We need 200,000 a year of the circuit board that also stiffens the arms of a palm-sized quadcopter, clamped between two shells that are 20.5 mm across the waist, with concave sides of 17 mm radius and 9 mm round pods at the arm ends. From its centre, with y forward, it fits over four 6 mm motor cans 23 mm out on the diagonals, each sending two 0.5 mm leads up its inner side, and passes 1.2 mm screws 14.2 mm out on the same lines; clips on the shells leave a 4.9 mm radius round each motor. It also takes a socket with two 0.32 mm square pins at 1.25 mm pitch, 5.35 mm behind centre, a switch with two 0.75 mm pegs at 3 mm pitch, 8.73 mm behind centre, a light beyond each motor, three battery leads and a 0.4 mm antenna wire, and carries up to 6 A in short bursts.

An X of 0.8 mm FR4 follows the shells and stands 0.15 mm proud of them. Four copper layers give ground and cell voltage a plane each for the motor current.

Each arm ends in a ring with a 6.2 mm hole. The four cans therefore locate the board, and the screw holes can be an easy 1.5 mm. The ring's outer radius is 4.65 mm, which clears the clips by 0.25 mm and leaves 1.55 mm of width for the light.

A 1.8 mm notch on the inner side of each ring lets the motor's leads up. They loop over into two 0.7 mm holes 6.6 mm from the motor axis, so these leads are soldered from above. The arm meets the ring in 1 mm fillets.

The antenna has two 0.6 mm holes, one for the feed and one to steady its far end. That one stays unplated, because a pad there would detune the wire.

The part in CadQuery (millimetres):

```python
"""Control board."""

import math
import cadquery as cq

ARM = 23  # centre to motor axis
ARM_ANGLES = (135, 45, -45, -135)
WAIST = 10.25  # half the body's width
SIDE_R = 17  # the four concave sides
SIDE_CENTRE = WAIST + SIDE_R
POD_R = 4.5
SCREW_AT = 14.2  # along each arm
BOARD_T = 0.8
BOARD_PROUD = 0.15  # beyond the shells
RING_R, RING_BLEND = POD_R + BOARD_PROUD, 1
RING_HOLE, BOARD_HOLE = 6.2, 1.5  # the four motors locate the board; the screws pass it
KEYHOLE_D, KEYHOLE_AT = 1.8, 3.3  # each motor's leads come up through this notch in its ring
MOTOR_PAD_AT, MOTOR_PAD_PITCH, MOTOR_PAD_HOLE = 6.6, 1.5, 0.7  # inward from the motor axis
CELL_PADS, CELL_PAD_HOLES = ((-8.4, 4.5), (-8.5, -4.3), (-6.8, -4.2)), (1, 1, 0.7)  # plus, minus, thermistor
ANTENNA_PADS, ANTENNA_HOLE = ((8.3, 4), (-5.2, -4.3)), 0.6  # feed, and the unplated hole that steadies its far end
SOCKET_FACE = -9.8
SOCKET_PITCH = 1.25
SOCKET_PIN_AT = 4.45
SOCKET_HOLE = 0.55
SWITCH_FACE = -10
PEG_PITCH = 3
PEG_AT = 1.27
PEG_HOLE = 0.9


def on_arm(angle, along, across=0):
    """A point given along and across the arm at this angle."""
    c, s = math.cos(math.radians(angle)), math.sin(math.radians(angle))
    return (along * c - across * s, along * s + across * c)


ARMS = [on_arm(angle, ARM) for angle in ARM_ANGLES]
SCREWS = [on_arm(angle, SCREW_AT) for angle in ARM_ANGLES]
KEYHOLES = [on_arm(angle, ARM - KEYHOLE_AT) for angle in ARM_ANGLES]


def motor_pads(angle):
    """Where a motor's plus and minus leads enter the board."""
    return [on_arm(angle, ARM - MOTOR_PAD_AT, side * MOTOR_PAD_PITCH / 2) for side in (-1, 1)]


SOCKET_PADS = [(side * SOCKET_PITCH / 2, SOCKET_FACE + SOCKET_PIN_AT) for side in (-1, 1)]
SWITCH_PEGS = [(side * PEG_PITCH / 2, SWITCH_FACE + PEG_AT) for side in (-1, 1)]

board = (
    cq.Workplane("XY")
    .circle(ARM)
    .extrude(BOARD_T)
    .polarArray(SIDE_CENTRE, 0, 360, 4)
    .circle(SIDE_R - BOARD_PROUD)
    .cutBlind(BOARD_T)
    .polarArray(ARM, 45, 360, 4)
    .circle(RING_R)
    .extrude(BOARD_T)
    .edges("|Z")
    .filter(lambda e: SCREW_AT < math.hypot(e.Center().x, e.Center().y) < ARM - RING_R / 2)
    .fillet(RING_BLEND)
)

for places, size in ((ARMS, RING_HOLE), (KEYHOLES, KEYHOLE_D), (SCREWS, BOARD_HOLE),
                     ([p for angle in ARM_ANGLES for p in motor_pads(angle)], MOTOR_PAD_HOLE),
                     (SOCKET_PADS, SOCKET_HOLE), (SWITCH_PEGS, PEG_HOLE), (ANTENNA_PADS, ANTENNA_HOLE),
                     *[([pad], hole) for pad, hole in zip(CELL_PADS, CELL_PAD_HOLES)]):
    board = board.faces(">Z").workplane(origin=(0, 0, 0)).pushPoints(places).hole(size)

result = board
```
